Under a cat toy's lid a 26 mm plush ball on a turning arm dives and rises; this wipeable part is the floor of that space and keeps hair and spills off the drive, 60,000 a year. From spindle axis and floor, in mm, the ball's centre passes radius 48, z 77.5 at four holes (±27.5, ±42), radius 47, z 59 towards ±y, and radius 35.7, z 40.4 towards ±x, while an 8.8 hub shank turns on the axis and widens above z 45.9. It is screwed from below (2.6×10) at (±29, ±47, 36), clears the base at z 18.8 and motor tabs to z 43 near (0, −51), passes a 25 wide latch at x 50 to 55 down to z 53.6, backs the lid's seat at z 73.4 under a 50 N cat, and steadies a 1.2 board, front face x −53, top z 62, against a charging plug.

The ball's path draws this shape. A flat deck at z 44.6 covers the drive, with a 16 mm round at its edge for the 13 mm ball radius. Towards ±x the ball's underside drops to z 27.4, so two hollows go down to z 24.1, leaving the bowl's outside 3.8 mm above the base. Four scoops widen the round wall from radius 63 to 69 under the holes, from about z 60 up, so that it meets their outer edges; their inner ends dip 2.1 mm into the deck. The arm lifts the ball, and the bowl only gives it room.

The side walls stand at 49.7 mm to leave room for latch and board. That leaves the ball only about half a millimetre there, and its fur may brush. A 27 mm wide notch lets the latch through.

It is moulded in ABS with a 1.5 mm wall, as one skin without joints to trap hair. Round the hub a collar with a 9.6 mm bore stands 0.8 mm above the deck, under the hub's wider part except at the front, so that most loose hair and drips are turned away.

Two ribbed forks behind the board take the plug's push and hook over its top edge. Four pads end 0.15 mm under the lid's seat and catch it when it sags.

The part in CadQuery (millimetres):

```python
"""Bowl."""

import math
import cadquery as cq

HEIGHT = 77  # floor to the face of the lid
WIDTH = 121
LENGTH = 164
DRAFT = 0.75  # draft of ribs and bosses
WALL = 2
RIB = 1.2
CEILING = HEIGHT - WALL
ARCH = 17
HOLE_X, HOLE_Y = 27.5, 42
HOLE_R = math.hypot(HOLE_X, HOLE_Y)
HOLE_ANGLE = math.degrees(math.atan2(HOLE_Y, HOLE_X))
LEDGE_T = 1.6
TAB_W = 25
LATCH_T = 1.6
LATCH_R = 0.8
LATCH_Z = 56
BASE_T = 1.8
FLOOR = ARCH + BASE_T
CASE_PILOT = 2.15
CASE_BOSS = 5.2
BOWL_SCREW_X, BOWL_SCREW_Y, BOWL_SCREW_Z = 29, 47, 36
BOWL_T, BOWL_TOP, DECK = 1.5, 72.3, 44.6
BASIN_R, BASIN_ROUND, BASIN_X = 63, 16, 49.7
DIP_X, DIP_DEEP, DIP_R, DIP_START, DIP_SLOPE = 34.6, 35.5, 15.4, 4, 48  # the lure dives here, past the latch and the board
SCOOP_R, SCOOP_Z = 18.8, 74  # the scoops meet the edges of the lid's holes
SCOOP_END, SCOOP_END_Z, SCOOP_END_R = 31, 53, 10.5
BACKING_Y, BACKING_L, BACKING_PLAY = 20, 8, 0.15  # four pads on the bowl's edge back the lid's seat
COLLAR_BORE, COLLAR_H = 9.6, 0.8
BOARD_H = 32
BOARD_T = 1.2
BOARD_X = -51.8
BOARD_Z = 46
BOARD_FRONT = BOARD_X - BOARD_T
BOARD_PLAY = 0.15
FORK_Y = 7.5
FUNNEL = 2
PORT_Z = 37


def tan(degrees):
    return math.tan(math.radians(degrees))


def polar(length, degrees, x=0, y=0):
    """The point at this distance and angle from (x, y)."""
    return x + length * math.cos(math.radians(degrees)), y + length * math.sin(math.radians(degrees))


def corners(x, y):
    return [(i * x, j * y) for i in (-1, 1) for j in (-1, 1)]


def prism(width, length, z0, z1, draft):
    """The outline stands at z0 and narrows towards z1."""
    solid = cq.Workplane("XY").rect(width, length).extrude(abs(z1 - z0), taper=draft)
    if z1 < z0:
        solid = solid.mirror("XY")
    return solid.translate((0, 0, z0))


def pillar(d, z0, z1, draft=0):
    """A boss or hole that is d across at z0 and narrows towards z1."""
    end = d / 2 - abs(z1 - z0) * tan(draft)
    return (
        cq.Workplane("XZ")
        .polyline([(0, z0), (d / 2, z0), (end, z1), (0, z1)])
        .close()
        .revolve(360, (0, 0, 0), (0, 1, 0))
    )


def lead_in(d, z, way, size=0.3):
    """Chamfers the mouth of a hole that runs from z upward (1) or downward (-1)."""
    return pillar(d + 2 * size, z, z + way * (size + 0.1), 45)


def ball_on_cone(r0, r1, length):
    """Two balls on the z axis, r0 at the origin and r1 at -length, and the cone that touches both."""
    slope = math.degrees(math.asin((r0 - r1) / length))
    return (
        cq.Workplane("XZ")
        .moveTo(0, r0)
        .threePointArc(polar(r0, (90 - slope) / 2), polar(r0, -slope))
        .lineTo(*polar(r1, -slope, 0, -length))
        .threePointArc(polar(r1, -(90 + slope) / 2, 0, -length), (0, -length - r1))
        .close()
        .revolve(360, (0, 0, 0), (0, 1, 0))
    )


def basin(grow=0, top=BOWL_TOP):
    """The room in which the lure sweeps; grown by the wall, the outside of the bowl."""
    run, rise = HOLE_R - SCOOP_END, SCOOP_Z - SCOOP_END_Z
    scoop = (
        ball_on_cone(SCOOP_R + grow, SCOOP_END_R + grow, math.hypot(run, rise))
        .rotate((0, 0, 0), (0, 0, 1), 180)
        .rotate((0, 0, 0), (0, 1, 0), math.degrees(math.atan2(run, rise)))
        .translate((HOLE_R, 0, SCOOP_Z))
    )

    dip_r = DIP_R + grow
    flank = polar(dip_r, 90 + DIP_SLOPE, DIP_X, DIP_DEEP)
    start = (DIP_START, flank[1] - (flank[0] - DIP_START) * tan(DIP_SLOPE))
    dip = (
        cq.Workplane("XY", origin=(0, 0, CEILING))
        .moveTo(DIP_X + dip_r, DIP_DEEP)
        .lineTo(DIP_X + dip_r, 0)
        .lineTo(DIP_START, 0)
        .lineTo(*start)
        .lineTo(*flank)
        .threePointArc(polar(dip_r, (90 + DIP_SLOPE) / 2, DIP_X, DIP_DEEP), (DIP_X + dip_r, DIP_DEEP))
        .close()
        .revolve(360, (0, 0, 0), (1, 0, 0))
    )

    room = pillar(2 * (BASIN_R + grow + 0.2), CEILING, DECK - grow, DRAFT)
    room = room.faces("<Z").edges().fillet(BASIN_ROUND + grow)
    for side in (0, 180):
        room = room.union(dip.rotate((0, 0, 0), (0, 0, 1), side))
    for angle in (HOLE_ANGLE, 180 - HOLE_ANGLE, 180 + HOLE_ANGLE, -HOLE_ANGLE):
        room = room.union(scoop.rotate((0, 0, 0), (0, 0, 1), angle))
    width = 2 * (BASIN_X + grow + (top - BOWL_TOP) * tan(DRAFT))
    return room.intersect(prism(width, LENGTH, top, FLOOR, DRAFT))


def bowl_notch():
    return prism(10, TAB_W + 2, CEILING, LATCH_Z - LATCH_R - LATCH_T - 1, 3.5).translate((BASIN_X, 0, 0))


def make_bowl():
    top, back, front = BOARD_Z + BOARD_H / 2 + 0.3, BOARD_X + BOARD_PLAY, BOARD_FRONT - BOARD_PLAY
    mouth, tip = front - FUNNEL, top - 1 - 1.5 * FUNNEL
    # they back the board behind button and charging socket, and hold it down
    fork = (
        cq.Workplane("XZ")
        .polyline([(-BASIN_X, BOWL_TOP), (mouth - 0.8, BOWL_TOP), (mouth - 0.5, tip), (mouth, tip), (front, top - 1),
                   (front, top), (back - 0.1, top), (back + 0.15, PORT_Z), (2 - BASIN_X, PORT_Z - 6)])
        .close()
        .extrude(RIB, both=True)
        .intersect(prism(WIDTH, RIB + 0.6, BOWL_TOP, PORT_Z - 7, 0.55))
    )

    bowl = basin(BOWL_T)
    for y in (-FORK_Y, FORK_Y):
        bowl = bowl.union(fork.translate((0, y, 0)))

    boss = pillar(CASE_BOSS + 0.3, DECK + 6, BOWL_SCREW_Z, 0.6)
    pilot = pillar(CASE_PILOT, BOWL_SCREW_Z, DECK, 0.6)
    mouth_chamfer = lead_in(CASE_PILOT, BOWL_SCREW_Z, 1)
    for x, y in corners(BOWL_SCREW_X, BOWL_SCREW_Y):
        bowl = (
            bowl.union(boss.translate((x, y, 0)))
            .cut(pilot.translate((x, y, 0)))
            .cut(mouth_chamfer.translate((x, y, 0)))
        )
    bowl = bowl.cut(basin(0, BOWL_TOP + 0.5))

    # A collar round the hub keeps hair out of the drive
    bowl = bowl.union(pillar(COLLAR_BORE + 2.4, DECK - 1, DECK + COLLAR_H, 5))
    bowl = bowl.cut(pillar(COLLAR_BORE, DECK - 5, DECK + COLLAR_H))
    bowl = bowl.cut(bowl_notch())

    pad = prism(BOWL_T, BACKING_L, BOWL_TOP, CEILING - LEDGE_T - BACKING_PLAY, 5)
    for x, y in corners(BASIN_X + BOWL_T / 2, BACKING_Y):
        bowl = bowl.union(pad.translate((x, y, 0)))
    return bowl


result = make_bowl()
```
